- Forms the outer wall of a roller shutter's path where it bends down behind a delivery robot's face. It must come off to clear a jam.
- Datum: the bend's centre; y forward, z up.
- The shutter's 5 mm pins run round at 60 mm radius, then straight down to z −250. The inner wall of their path has a radius of 57.45. Between the pins' ends and the side frame lies the track's floor, which reaches out to a radius of 63.15 and as far forward on the drop. The pins end 6 mm short of the side frame, and the slats between them 22 mm.
- A side frame carries the part. It ends at y 76 and has 4.5 mm holes at y 69.5, z −7 and −227, for M4 × 12 screws from outside through its 2 mm sheet.
- The straight upper track, behind the bend, ends at y 0. A cover sheet lies above, at z 69.
- A drip trough's lip stands at y 68.5 to 70, up to z −241.
- Load: 60 N outward, half of the shutter's 85 N push turned through 90°.
- Wet at times.
- Both sides of each robot: 2,000 a year.

Pins slide along this wall whenever the shutter moves, so I choose acetal, which runs dry and doesn't mind water. The outline is flat, so it is laser-cut from 12 mm plate, which the pins overlap by 6 mm.

The running face has a radius of 63.65 mm and then drops straight. With the inner wall at 57.45 that leaves a path 6.2 mm wide for the 5 mm pins. On the drop the wall is 12.35 mm thick; over the top it is 4.85, all that the cover sheet allows with 0.5 mm to spare. Its outer corner is rounded to 60 mm.

The foot ends at z −238 over its whole width, 3 mm above the trough's lip. If it ran on to the path's end at −250, it would reach 9 mm down behind the lip. The cover sheet lets the guard rise by only 0.5, so undoing its screws wouldn't free it. The price is that the shutter's last pin runs up to 12 mm past the foot, with no wall ahead of it. A 6 mm chamfer on the running face's lower edge leads it back in.

Two M4 holes are tapped right through. Screws from outside the frame hold the guard. Undoing these two frees it, and it draws off forward over the lip and opens the path. As the plate is flat and its threads go through, one piece serves left and right.

CAD program (OpenSCAD, mm):

```openscad
// Track guard. The outer wall of the bend and the drop, which comes off to clear a jam.
//
// Drawn flat: x points forward and y up, and the bend's centre lies at (278, 577). z runs across the plate from its middle.

$fn = 192;

FRAME_FRONT = 354;
BEAD_R = 2.5;
LID_Z = 637;
BEND_Y = 278;
BEND_R = 60;
TRACK_END = 327;
TRACK_T = 12;
GROOVE_W = 6;
TRACK_Z = [621.5, 645.5];
TROUGH_Z = [316, 336, 356];   // under the open shutter: floor, front lip, rear lip
FOOT = TROUGH_Z[1] + 3;       // the guard ends above the trough's lip, so that it draws off forward
LEAD_IN = 6;
GUARD_SCREWS = [for (z = [350, 570]) [BEND_Y + BEND_R + 9.5, z]];

RAIL_R = BEND_R - BEAD_R - 0.05;   // the face that the beads ride on, in the bend
BEND_AT = [BEND_Y, LID_Z - BEND_R];
face = BEND_Y + RAIL_R + GROOVE_W + 0.2;

// A rectangle between two corners, with its upper front corner rounded.
module bend_outline(low, high, r) {
    steps = $fn / 4;
    polygon(concat(
        [low, [high[0], low[1]]],
        [for (i = [0:steps]) high + r * [cos(90 * i / steps) - 1, sin(90 * i / steps) - 1]],
        [[low[0], high[1]]]
    ));
}

// All that lies inside the lid's way out to that radius.
module lid_way(radius, rear, low = TRACK_END) {
    bend_outline([rear, low], BEND_AT + [radius, radius], radius);
}

linear_extrude(height = TRACK_T, center = true)
    difference() {
        bend_outline([BEND_Y + 0.5, TRACK_END], [FRAME_FRONT, TRACK_Z[1]], 60);
        lid_way(RAIL_R + GROOVE_W + 0.2, 0);

        // clears the trough's lip
        translate([BEND_Y, TROUGH_Z[0]])
            square([FRAME_FRONT + 10 - BEND_Y, FOOT - TROUGH_Z[0]]);

        // leads the last bead back in
        polygon([
            [face - 1, FOOT - 1],
            [face + LEAD_IN + 1, FOOT - 1],
            [face - 1, FOOT + LEAD_IN + 1]
        ]);

        for (at = GUARD_SCREWS)
            translate(at) circle(d = 4);
    }
```
